This is the rear left corner upright of an ice machine, in the dry machinery bay. Coordinates run from the cabinet's left front bottom corner: x right, y back, z up.

At the foot it laps the outside of the base, whose faces are at x 6.5 and y 634.5, with fixing points on the side at y 580 and 615, z 14. The rear panel lies against the plane y 636. Screws for the rear panel, side panel and lid enter from behind: at x 16, z 90, 480 and 870; at x 36, z 170, 480, 790 and 967. The lid's underside is at z 977, and the side panel's inner face at x 1.

It holds the panel edges. With the panels off, nothing else ties its top, so allow a hand push of 50 N front to back up there. 1,500 a year.

An angle does both jobs: one leg just inside the rear panel, one along the side. The bay is dry, so galvanised steel is enough and cheaper than stainless. It is 1.5 mm sheet, laser-cut with a single bend, and 973.5 mm long, which ends 3.5 mm under the lid.

The rear leg is 42 mm wide and takes both columns of screws, with 11 mm from the outer column to the edge. The side leg is wider, 72 mm, because the foot fixing at y 580 needs metal round it.

The push makes 50 N × 960 mm = 48 N·m at the foot. Over the 35 mm between the screws that is 1.4 kN each, or about 220 MPa of bearing pressure on a 4.2 mm screw in 1.5 mm sheet, which the steel takes. Bending in the angle stays below 50 MPa. The foot has 4.5 mm clearance holes, and the panel screws cut into 3.2 mm pilots.

The part in CadQuery (millimetres):

```python
"""Rear left post."""

import cadquery as cq

D = 638
FRAME = 1.5  # sheet thickness, bent at its own thickness
CLEAR = 4.5
PILOT = 3.2
X0 = 5
Y1 = D - 2
POST_H = 973.5
SIDE_H = 959.5
BRACKET_Z = (90, SIDE_H - 90)

LEFT_FOOT_SCREWS = [(y, 14) for y in (580, 615)]
SIDE_REAR_SCREWS = [(16, z) for z in (*BRACKET_Z, SIDE_H / 2)]
REAR_SCREWS = [(36, z) for z in (170, 480, 790)]
LID_REAR_SCREWS = [(36, 967)]

# Bent sheet
inside = (
    cq.Workplane("XY", origin=(X0 + FRAME, Y1 - 72, 0))
    .box(42 - FRAME, 72 - FRAME, POST_H, centered=False)
    .edges("<X and >Y")
    .fillet(FRAME)
)
post = (
    cq.Workplane("XY", origin=(X0, Y1 - 72, 0))
    .box(42, 72, POST_H, centered=False)
    .edges("<X and >Y")
    .fillet(2 * FRAME)
    .cut(inside)
)

clear = (
    cq.Workplane("YZ", origin=(X0 - 1, 0, 0))
    .pushPoints(LEFT_FOOT_SCREWS)
    .circle(CLEAR / 2)
    .extrude(10)
)
pilots = (
    cq.Workplane("XZ", origin=(0, D, 0))
    .pushPoints(SIDE_REAR_SCREWS + REAR_SCREWS + LID_REAR_SCREWS)
    .circle(PILOT / 2)
    .extrude(10)
)

result = post.cut(clear).cut(pilots)
```
